Four screws hold the lid of a bench-top liquid sampler, each at the bottom of a round well in the deck. I need a cap that closes a well so that spilled dilute acid doesn't stand on the screw.

Take the deck's surface on the well's axis as datum. The well is 8.4 mm across and straight for the first 3 mm, then narrows slightly. The screw's head lies 12 mm down. The deck is flat to 8.5 mm from the axis. The cap goes in by thumb, must stay put when the deck is wiped, and has to come out again for service. We use 3,200 a year.

It has to seal an 8.4 mm well by hand pressure alone, so I want a soft material that does the gripping itself. TPE, injection moulded, suits 3,200 small identical pieces.

Below the deck is a hollow skirt, 8.8 across. It is squeezed by 0.4 on the diameter, and its wall of 1.2 to 1.3 mm can give inward where a solid plug would resist. It reaches 2.8 down, so it stays in the straight 3 mm of the well. A 0.5 mm chamfer at its lower edge starts it in the hole.

The head is 10 across, which covers the well's edge by 0.8 all round. It is domed, 0.5 high at the rim and 0.9 in the middle, so that a cloth slides over it and drops run off. The mould parts under the rim, which keeps the split line out of sight.

The model, in CadQuery:

```python
"""Screw cap."""

import cadquery as cq

CAP_D, CAP_H, CAP_BORE, CAP_SQUEEZE = 10, 0.9, 8.4, 0.2

# domed top, level at the axis
dome_drop = CAP_H - 0.5
dome_r = ((CAP_D / 2) ** 2 + dome_drop**2) / (2 * dome_drop)
dome_mid = (CAP_D / 4, CAP_H - dome_r + (dome_r**2 - (CAP_D / 4) ** 2) ** 0.5)

cap = (
    cq.Workplane("XZ")
    .moveTo(0, -0.6)
    .lineTo(CAP_BORE / 2 - 1.1, -0.6)
    .lineTo(CAP_BORE / 2 - 1, -2.8)
    .lineTo(CAP_BORE / 2 - 0.3, -2.8)
    .lineTo(CAP_BORE / 2 + CAP_SQUEEZE, -2.3)
    .lineTo(CAP_BORE / 2 + CAP_SQUEEZE, 0)
    .lineTo(CAP_D / 2, 0)
    .lineTo(CAP_D / 2, 0.5)
    .threePointArc(dome_mid, (0, CAP_H))
    .close()
    .revolve(360, (0, 0, 0), (0, 1, 0))
)

result = cap
```
